Behind a litter drum, one part must hold the drum's rear bearing, its motor, a fan and a filter.

Datum: the drum's axis, and the plane of the housing's six boss faces on which the part sits from the front. Forward is positive.
- Six bosses at radius 146, on each side at axis height and 45° above and below it; 3.5 mm screws.
- Bearing bush: 34 outside, 20 long, flange 42 × 2 with its front face at +3. Load 135 N.
- Drum gear: 108 teeth, module 2, from +8 to +16. Pinion: 18 teeth, straight below the drum's axis. Tooth force up to 157 N.
- Gearmotor face at 0; four M3 screws at x = ±13, 10 below and 26 above the pinion's axis.
- Filter 100 × 100 × 12, changed from the front, centred 78 above the axis. Behind it an 80 mm fan, 15 thick, holes 71.5 apart, blows into a duct that starts at -28.5.
- Position-sensor board with two screws at x = 79, y = ±18, behind the part.
- Litter dust must be kept from the gears. 50,000 a year.

Bush and motor belong on one plate, because their distance sets the gear mesh: 2 × (108 + 18) / 2 = 126 mm. A single ABS moulding fixes it without adjustment. The bush's seat is moulded small and bored to 34 mm, since the press fit depends on it.

The plate is a disc 312 mm across and 3 mm thick. The tooth force tries to part bush and motor and to twist the plate, so its edge is turned back to a depth of 10 mm and five ribs run outward behind it. A long sleeve supports the whole bush, and a screw beside it holds the flange.

The filter drops into a pocket 13 mm deep. The fan is screwed to the pocket's back through countersunk holes, so the heads don't lift the filter.

Round gear and pinion stands a wall 14 mm high, 3 mm clear of the teeth. It covers their full width and shields the mesh from the sides, from below and from above. A wall round the lower half alone would leave the gear's upper half bare, and the gear would carry what falls on it down to the mesh. So the wall runs on up both sides to the filter pocket, and then round the outside of the pocket and over its top. There it stands 14 mm above the pocket, so that a finger reaches the filter's pull tab. Its front stays open for the filter's air, so the part does not keep all dust out: fine dust in that air, and some of what falls in front of the wall, will still reach the teeth.

The part in CadQuery (millimetres):

```python
"""Drive frame. z runs forward along the drum's axis, y up, and x to the right as seen from the front; the housing's boss faces, the brief's zero, are at z = -234."""

from math import cos, radians, sin, tan
import cadquery as cq

WALL = 3
DRAFT = 1
FINE_DRAFT = 0.6
SMALL, LARGE, TINY, STOUT = 2.9, 3.5, 2.2, 5  # thread-forming screws
PILOT = {TINY: 1.7, SMALL: 2.3, LARGE: 2.7, STOUT: 4.3}
CLEAR = {TINY: 2.5, SMALL: 3.2, LARGE: 3.9, STOUT: 5.3, 3: 3.4}
SINK = {SMALL: 5.5, STOUT: 7, 3: 6.7}
BOSS = {TINY: 4.8, SMALL: 6, LARGE: 7.2}
STAND = 4
VENT_V = 78
MODULE = 2
GEAR_TEETH = 108
PINION_TEETH = 18
HALL_R = (90, 68)
FRAME_S, FRAME_R, FRAME_BOLT_R = -231, 156, 146
BUSH_D, BUSH_L, BUSH_FLANGE, BUSH_FLANGE_T = 34, 20, 42, 2
MOTOR_HOLES = [(x, y) for x in (-13, 13) for y in (-10, 26)]
MOTOR_SHAFT = 8
FILTER = 100
FILTER_T = 12
FAN = 80
FAN_HOLES = 71.5
HALL_HOLES = [(0, -18), (0, 18)]
PINION_V = -MODULE * (GEAR_TEETH + PINION_TEETH) / 2
FRAME_BACK = FRAME_S - WALL
FILTER_S = FRAME_S - 1 - FILTER_T
FAN_S = FILTER_S - WALL


def slope(angle):
    return tan(radians(angle))


FRAME_BOSSES = [(FRAME_BOLT_R * cos(radians(angle)), FRAME_BOLT_R * sin(radians(angle))) for angle in (-45, 0, 45, 135, 180, 225)]
KEEPER = (BUSH_FLANGE / 2 + 2.5, 0, FRAME_S)  # this screw's head lies over the bush's flange
MOTOR_SCREWS = [(x, PINION_V + y) for x, y in MOTOR_HOLES]
FAN_SCREWS = [(x * FAN_HOLES / 2, VENT_V + y * FAN_HOLES / 2, FILTER_S) for x in (-1, 1) for y in (-1, 1)]
HALL_BOSSES = [(sum(HALL_R) / 2 + x, -y, FRAME_BACK - STAND) for x, y in HALL_HOLES]


def block(width, length, z0, z1, at=(0, 0), corner=0, draft=DRAFT):
    """A block that starts on its rectangle at z0 and narrows toward z1."""
    height = abs(z1 - z0)
    more = max(-height * slope(draft), 0)
    wide_end, way = (z0, z1 - z0) if draft >= 0 else (z1, z0 - z1)
    outline = cq.Sketch().rect(width + 2 * more, length + 2 * more)
    if corner:
        outline = outline.vertices().fillet(corner + more).reset()
    body = cq.Workplane("XY").placeSketch(outline).extrude(height, taper=abs(draft))
    if way < 0:
        body = body.rotate((0, 0, 0), (1, 0, 0), 180)
    return body.translate((*at, wide_end))


def cone(d, z0, z1, draft=DRAFT):
    """A round body that is d across at z0 and narrows toward z1; a negative draft widens it."""
    return turned([(0, z0), (d / 2, z0), (d / 2 - abs(z1 - z0) * slope(draft), z1), (0, z1)])


def turned(profile):
    """A body of revolution about z, from its (r, z) corners."""
    return cq.Workplane("XZ").polyline(profile).close().revolve(360, (0, 0, 0), (0, 1, 0))


def boss(size, length):
    """A screw boss whose face is at z = 0 and whose root lies below."""
    return cone(BOSS[size], 0, -length, -FINE_DRAFT)


def pilot(size, depth):
    return cone(PILOT[size], 0, -depth, FINE_DRAFT)


def sink(size, depth):
    """A countersunk clearance hole, 90 degrees."""
    top, hole = SINK[size] / 2, CLEAR[size] / 2
    return turned([(0, 1), (top, 1), (top, 0), (hole, hole - top), (hole, -depth), (0, -depth)])


def filter_pocket(grow):
    side = FILTER - 0.1 + 2 * grow
    return block(side, side, FILTER_S - grow, FRAME_S, (0, VENT_V), draft=-FINE_DRAFT)


def filter_front(grow, height, draft):
    """The room in front of the filter pocket, its skin moved out by grow; it reaches 14 mm above the pocket, for a finger at the filter's tab."""
    return block(FILTER + 2 + 2 * grow, 80 + 2 * grow, FRAME_S, FRAME_S + height, (0, VENT_V + FILTER / 2 + 14 - 40), 10 + grow, draft)


def guard(r):
    return turned([(r, FRAME_S), (r + 2.3, FRAME_S), (r + 2, FRAME_S + 14), (r + 0.3, FRAME_S + 14)])


gear_r, pinion_r = MODULE * GEAR_TEETH / 2 + 5, MODULE * PINION_TEETH / 2 + 5
gear_room = cone(2 * gear_r + 1, FRAME_S, FRAME_S + 15, -DRAFT)
pinion_room = cone(2 * pinion_r + 1, FRAME_S, FRAME_S + 15, -DRAFT).translate((0, PINION_V, 0))

frame = (
    guard(gear_r).cut(pinion_room)
    .union(guard(pinion_r).translate((0, PINION_V, 0)).cut(gear_room))
    .union(filter_front(2.3, 14, DRAFT).cut(gear_room))  # the gear's wall runs on round the filter pocket
    .cut(filter_front(0, 15, -DRAFT))
    .union(turned([(0, FRAME_S), (FRAME_R, FRAME_S), (FRAME_R - 0.2, FRAME_S - 10), (FRAME_R - 2.2, FRAME_S - 10), (FRAME_R - 2.4, FRAME_BACK), (0, FRAME_BACK)]))
    .union(filter_pocket(WALL))
    .cut(filter_pocket(0))
    .union(cone(BUSH_D + 6, FRAME_BACK, FRAME_S - BUSH_L))
    .union(cone(BUSH_FLANGE + 5, FRAME_BACK, FRAME_BACK - BUSH_FLANGE_T))
    .union(cone(BOSS[SMALL], -WALL, -9).translate(KEEPER))
    .cut(pilot(SMALL, 9).translate(KEEPER))
)

rib = block(FRAME_R - 32, 2, FRAME_BACK, FRAME_BACK - 9, (FRAME_R / 2 + 4, 0))
for angle in (-58, -30, 165, 210, 238):
    frame = frame.union(rib.rotate((0, 0, 0), (0, 0, 1), angle))

for place in HALL_BOSSES:
    frame = frame.union(boss(SMALL, STAND).rotate((0, 0, 0), (1, 0, 0), 180).translate(place))
    frame = frame.cut(pilot(SMALL, STAND + WALL).rotate((0, 0, 0), (1, 0, 0), 180).translate(place))

holes = (
    cq.Workplane("XY", origin=(0, 0, FAN_S))
    .pushPoints([(0, VENT_V)]).circle(FAN / 2 - 2)
    .pushPoints([(0, PINION_V)]).circle(MOTOR_SHAFT / 2 + 3)
    .pushPoints(MOTOR_SCREWS).circle(CLEAR[3] / 2)
    .pushPoints(FRAME_BOSSES).circle(CLEAR[LARGE] / 2)
    .extrude(FRAME_S - FAN_S)
)
frame = frame.cut(holes)

for place in FAN_SCREWS:
    frame = frame.cut(sink(STOUT, WALL).translate(place))

seat = FRAME_S - BUSH_FLANGE_T
frame = (
    frame.cut(cone(BUSH_D, FRAME_S, FRAME_S - BUSH_L, 0))
    .cut(cone(BUSH_FLANGE + 0.4, FRAME_S, seat))
    .cut(cone(BUSH_D + 1.2, seat, seat - 2, 45))
)

result = frame
```
